At every stroke of a hand pump, water must pass up through the plunger and not fall back; this is the moving part of that valve. The seat is flat, with a 35 mm port and a face out to 44.6 mm. Below the seat, a 10 mm guide hole runs from 9 to 21 mm down, and the plunger ends at 35 mm. Above it, a bar 17 mm up limits the lift, between legs 49 mm apart, and about 9 mm of lift is wanted. To drain the pump, a part under the plunger pushes this one up from below through the guide. The shut valve carries 7.6 m of water, 72 N over the port. Rust and sand are normal, nothing but gravity closes it, and 4,000 are used a year.

Gravity has to close this valve, so I make it a solid iron disc with a stem, about 0.1 kg. The disc is 43 mm across, which gives a sealing band 4 mm wide round the port and 3 mm of room to each leg. At 8 mm thick it leaves 9 mm of lift under the bar.

The stem is 9 mm in the 10 mm guide, because a close fit would seize with rust or sand. It is 32 mm long: 3 mm short of the plunger's end when shut, and still right through the guide at full lift. Its end is what the draining part pushes on.

The piece is sand cast. Valve face and stem are then turned in one chucking, so the face is square to the stem, and both are masked when the rest is painted.

The model, in FreeCAD:

```python
"""Poppet."""

from math import radians, sqrt, tan

import FreeCAD as App
import Part
from FreeCAD import Vector

DRAFT = 2
SLOPE = tan(radians(DRAFT))
GUIDE_D = 10
POPPET_R = 21.5
POPPET_T = 8
STEM_D = GUIDE_D - 1
STEM_L = 32
NECK_R = 1
RIM_R = 1.5

r = STEM_D / 2
stem = Part.makePolygon([
    Vector(0, 0, -STEM_L),
    Vector(r - 1, 0, -STEM_L),
    Vector(r, 0, 1 - STEM_L),
    Vector(r, 0, -NECK_R),
])
m = NECK_R * (1 - sqrt(0.5))
neck = Part.Arc(
    Vector(r, 0, -NECK_R),
    Vector(r + m, 0, -m),
    Vector(r + NECK_R, 0, 0),
).toShape()
head = Part.makePolygon([
    Vector(r + NECK_R, 0, 0),
    Vector(POPPET_R, 0, 0),
    Vector(POPPET_R - POPPET_T * SLOPE, 0, POPPET_T),
    Vector(0, 0, POPPET_T),
    Vector(0, 0, -STEM_L),
])
profile = Part.Face(Part.Wire(stem.Edges + [neck] + head.Edges))
poppet = profile.revolve(Vector(0, 0, 0), Vector(0, 0, 1), 360)

rim = [
    e for e in poppet.Edges
    if isinstance(e.Curve, Part.Circle) and abs(e.Curve.Center.z - POPPET_T) < 1e-6
]
poppet = poppet.makeFillet(RIM_R, rim)

result = poppet
Part.show(result)
```
